Each finger of a small gripper swings on its own micro servo, and this part joins the two. Datum: on the finger's axis, level with the middle of the finger's plug, z along it, x toward the finger. The servo's single-arm horn is 16 mm long and 1.6 mm thick, lies from z = 21 to 22.6 and points to +x; its hub, 7 mm in diameter, reaches down to z = 18.6. The servo's output shaft stands up to z = 21.3, and the part must pass over it from the front before the horn goes on. Below, the servo's mount has a pivot hole, 4.4 mm in diameter, that opens downward at z = -13.4. Between z = -13.4 and 18, servo and mount fill a radius of 12.4 mm ahead of the axis; behind x = -8.6 the mount is 35 mm wide. The finger's 9.55 mm square plug enters at x = 29, and its barbs must catch 12 mm behind that face. The second finger's axis is 52 mm away. Swing from -7 to 53 degrees, positive away from the second finger, stall torque 0.18 N m. The gripper belongs to a kit of 4.76 mm dowels and printed connectors, each with four sprung jaws at the corners of a 26 mm square; this part keeps a connector's outline. Indoor use, 200 a year.

The part is a fork. Its body runs from x = 17 to 29, which clears the servo and gives the plug's barbs their 12 mm, in a 9.5 mm square socket with lead-ins. The body keeps a cross outline with four open jaws, and has a window above and below the socket. Two arms, each 4.4 mm thick, reach back to the axis. The upper one has a pocket of the horn's outline, 0.02 mm tight all round, so the horn drives the finger along its whole length and not through a screw. The lower one holds a pressed-in 4 mm steel pin, which runs in the mount with 0.4 mm of play and so limits how far the servo's small output shaft can be bent. The arms stand 35.2 mm apart, against 34.7 mm from the mount's underside to the top of that shaft, so the fork slides in 3 mm high and then drops into place; only then is the pin pressed in, from below. I print it in PETG, on its front face with the arms up, which needs no support under them. The arms are loaded across the layers, so they get five perimeters.

The model, in CadQuery:

```python
"""Finger yoke. A connector with two arms round the micro servo: the upper has a pocket for the horn, the lower the pivot pin."""

import math
import cadquery as cq

DOWEL_D = 4.76
PITCH = 26
HALF = PITCH / 2
JAW_SET = 0.3  # a jaw is a spring: it is drawn and printed so much narrower than the dowel that spreads it
JAW_R = 4.4
THROAT = 4.1
LIP = 1.9  # from the dowel's axis to where the throat flares
SLIT_W = 1.2
SLIT_ROOT = 7
BAY_AT, BAY_FLOOR = 17.8, 8.3  # the hollow sides between the legs
SOCKET = 9.5
JAW_ROUND = 0.7
LEAD_IN = 0.4
PIN_D = 4
PIN_PRESS = 0.03
MICRO_Z = -8.7
MICRO_HORN_TOP = 31.3
MICRO_HORN_L = 16
MICRO_HORN_T = 1.6
MICRO_HUB_R = 3.5
FORK_BACK, FORK_FACE, FORK_ARM = 17, 29, 4.4
FORK_TOP, FORK_TOP_W, FORK_FOOT, FORK_FOOT_W = 23, 11, -21, 14
FORK_LOBE, FORK_WINDOW_AT, FORK_WINDOW = [(5, 6.2), (10, 11.2), (10.4, 16.2)], 13, (7, 6)
CORNERS = [(i, j) for i in (-1, 1) for j in (-1, 1)]


def mirrored(side):
    """The corners of an outline that is symmetric about Y, from those of its right side."""
    return [*side, *[(-x, y) for x, y in reversed(side)]]


def jaw_void(plane, depth):
    """The room in one empty jaw: two arcs of the dowel's radius, each set in from the origin, and a throat that flares toward +Y."""
    w = (DOWEL_D - JAW_SET) / 2
    h = math.sqrt(DOWEL_D**2 - JAW_SET**2) / 2
    throat = (
        cq.Workplane(plane)
        .polyline(mirrored([(THROAT / 2, 0), (THROAT / 2, LIP), (THROAT / 2 + 1, LIP + 3)]))
        .close()
        .extrude(depth)
    )
    return (
        cq.Workplane(plane)
        .moveTo(0, -h)
        .threePointArc((w, 0), (0, h))
        .threePointArc((-w, 0), (0, -h))
        .close()
        .extrude(depth)
        .union(throat)
    )


def square_socket(plane, depth):
    """The room in a square socket that goes right through, with a lead-in at each mouth."""
    mouth = SOCKET + 2 * LEAD_IN
    return (
        cq.Workplane(plane)
        .rect(mouth, mouth)
        .workplane(offset=LEAD_IN)
        .rect(SOCKET, SOCKET)
        .workplane(offset=depth - 2 * LEAD_IN)
        .rect(SOCKET, SOCKET)
        .workplane(offset=LEAD_IN)
        .rect(mouth, mouth)
        .loft(ruled=True)
    )


def pin_seat(depth, d=PIN_D):
    """The room for a pin, which presses on six flats and leaves the corners to give"""
    lead_in = cq.Solid.makeCone(d / 2 + LEAD_IN + 0.1, d / 2 - LEAD_IN, 2 * LEAD_IN)
    return (
        cq.Workplane("XY")
        .polygon(6, (d - PIN_PRESS) / math.cos(math.pi / 6))
        .extrude(depth)
        .union(cq.Workplane(obj=lead_in))
    )


def leg_slits(plane, depth, root=SLIT_ROOT):
    """The slits that let a connector's four jaws spring, each with a round root."""
    middle = (HALF + root) / 2
    length = (HALF - root) * math.sqrt(2) + SLIT_W
    slits = cq.Workplane(plane)
    for i, j in CORNERS:
        slit = (
            cq.Workplane(plane)
            .moveTo(i * middle, j * middle)
            .slot2D(length, SLIT_W, 45 * i * j)
            .extrude(depth)
        )
        slits = slits.add(slit)
    return slits


def cross(plane, depth):
    """The connector: four slit legs, whose jaws open toward +Y and -Y of the plane."""
    lean = math.atan2(BAY_AT - HALF, HALF)
    tx, ty, tip = HALF - JAW_R * math.cos(lean), HALF + JAW_R * math.sin(lean), HALF + JAW_R / math.sqrt(2)
    outline = cq.Workplane(plane).moveTo(-tx, ty)
    arcs = [[(0, BAY_FLOOR), (tx, ty)], [(tip, tip), (ty, tx)]]
    for _ in range(4):
        for middle, end in arcs:
            outline = outline.threePointArc(middle, end)
        arcs = [[(y, -x) for x, y in arc] for arc in arcs]  # a quarter turn clockwise
    body = outline.close().extrude(depth)

    void = jaw_void(plane, depth)
    for i, j in CORNERS:
        body = body.cut(void.rotate((0, 0, 0), (1, 0, 0), 90 - 90 * j).translate((0, i * HALF, j * HALF)))
    for slit in leg_slits(plane, depth).vals():
        body = body.cut(cq.Workplane(obj=slit))
    return (
        body.edges("|X")
        .filter(lambda e: abs(e.Center().z) > HALF + LIP + 1)
        .fillet(JAW_ROUND)
    )


def micro_horn(z, height, play=0):
    """The servo's horn: a hub and one tapered arm with a round tip."""
    plane = cq.Workplane("XY", origin=(0, 0, z)).plane
    reach = MICRO_HORN_L - 2
    hub = cq.Workplane(plane).circle(MICRO_HUB_R + play).extrude(height)
    end = cq.Workplane(plane).moveTo(reach, 0).circle(2 + play).extrude(height)
    arm = (
        cq.Workplane(plane)
        .polyline([(0, -3 - play), (reach, -2 - play), (reach, 2 + play), (0, 3 + play)])
        .close()
        .extrude(height)
    )
    return hub.union(arm).union(end)


back = cq.Plane.named("YZ", (FORK_BACK, 0, 0))
depth, horn = FORK_FACE - FORK_BACK, MICRO_Z + MICRO_HORN_TOP - MICRO_HORN_T

body = cross(back, depth)
window = (
    cq.Workplane(back)
    .moveTo(0, FORK_WINDOW_AT)
    .ellipse(*FORK_WINDOW)
    .extrude(depth)
    .cut(cq.Workplane(back).moveTo(0, FORK_WINDOW_AT + HALF / 2).rect(PITCH, HALF).extrude(depth))
)
for turn, height, width in ((0, FORK_TOP, FORK_TOP_W), (180, -FORK_FOOT, FORK_FOOT_W)):
    lobe = (
        cq.Workplane(back)
        .polyline(mirrored([*FORK_LOBE, (width / 2, height - 1), (width / 2, height)]))
        .close()
        .extrude(depth)
    )
    body = body.union(lobe.rotate((0, 0, 0), (1, 0, 0), turn))
    body = body.cut(window.rotate((0, 0, 0), (1, 0, 0), turn))

for z, width in ((FORK_TOP - FORK_ARM, FORK_TOP_W), (FORK_FOOT, FORK_FOOT_W)):
    arm = (
        cq.Workplane("XY", origin=(0, 0, z))
        .circle(width / 2)
        .extrude(FORK_ARM)
        .union(
            cq.Workplane("XY", origin=(0, 0, z))
            .moveTo(FORK_BACK / 2, 0)
            .rect(FORK_BACK, width)
            .extrude(FORK_ARM)
        )
    )
    body = body.union(arm)

hub_hole = cq.Workplane("XY", origin=(0, 0, FORK_TOP)).circle(MICRO_HUB_R - 0.02).extrude(-(FORK_ARM + 1))

result = (
    body.cut(micro_horn(horn, FORK_ARM, -0.02))
    .cut(hub_hole)
    .cut(pin_seat(FORK_ARM + 1).translate((0, 0, FORK_FOOT)))
    .cut(square_socket(back, depth))
)
```
